- A withdrawable 12 kV circuit breaker plugs onto six fixed pins in its panel. Design the pin.
- Current: 1,250 A continuously, and 31.5 kA for 4 s.
- The breaker's spring-fingered contact slides on from the front. The customers' standard asks for a pin 49 mm in diameter and 15 to 25 mm of overlap.
- Datum: the front face of the copper bar that feeds the pin. The pin's tip must stand 82 mm in front of it, which gives 20 mm of overlap.
- The bar is 80 mm wide and 10 mm thick, with a 17.5 mm hole on the pin's axis. Behind it, an M16 thread is cast into the resin housing.
- The pin can be reached only from the front, through the housing's mouth.
- The breaker may arrive slightly off line.
- Air at -5 to 40 °C, with condensation at times.
- 2,000 panels a year need 12,000 pins.

The pin is a thick copper cup, turned from bar and coated with 8 µm of silver. Silver keeps both the sliding surface and the bolted face conductive where bare copper would tarnish.

- **Fastening from the front:** one M16 cap screw passes through the 12 mm floor and the bar into the housing's thread. Its head lies deep in the 33 mm bore, which also takes a 32 mm conical spring washer. Nothing stands in the way of the breaker's contact.
- **Section:** the wall is 8 mm thick, so π/4 x (49² - 33²) = 1,030 mm² carries the current. That is 1.2 A/mm², and 31,500 x √4 / 1,030 = 61 A√s/mm² in a fault. The feeding bar, with 800 mm², is loaded more.
- **Joint:** the flat end bears on the bar with π/4 x (49² - 17.5²) = 1,645 mm².
- **Tip:** a 6 mm radius spreads the fingers as they arrive, also when the breaker is a little off line.

The model, in build123d:

```python
"""Fixed contact. Fixed contact 49; y = 0 is its tip."""

from build123d import *

CONTACT_D = 49
CONTACT_BORE = 33
CONTACT_L = 82


def outline(corners):
    """A polygon; a third number rounds that corner."""
    with BuildSketch(mode=Mode.PRIVATE) as sketch:
        with BuildLine():
            Polyline([c[:2] for c in corners], close=True)
        make_face()
        for u, v, radius in (c for c in corners if len(c) == 3):
            fillet(sketch.vertices().sort_by_distance((u, v, 0))[0], radius)
    return sketch.sketch


def turned(axis, profile, mode=Mode.ADD):
    """Revolves a profile of (radius, place along the axis)."""
    plane, line = {"x": (Plane.YX, Axis.X), "y": (Plane.XY, Axis.Y), "z": (Plane.XZ, Axis.Z)}[axis]
    revolve(plane * outline(profile), line, mode=mode)


with BuildPart() as contact:
    turned("y", [(CONTACT_BORE / 2, 0), (CONTACT_D / 2, 0, 6), (CONTACT_D / 2, CONTACT_L), (8.75, CONTACT_L), (8.75, CONTACT_L - 12), (CONTACT_BORE / 2, CONTACT_L - 12)])

result = contact.part
```
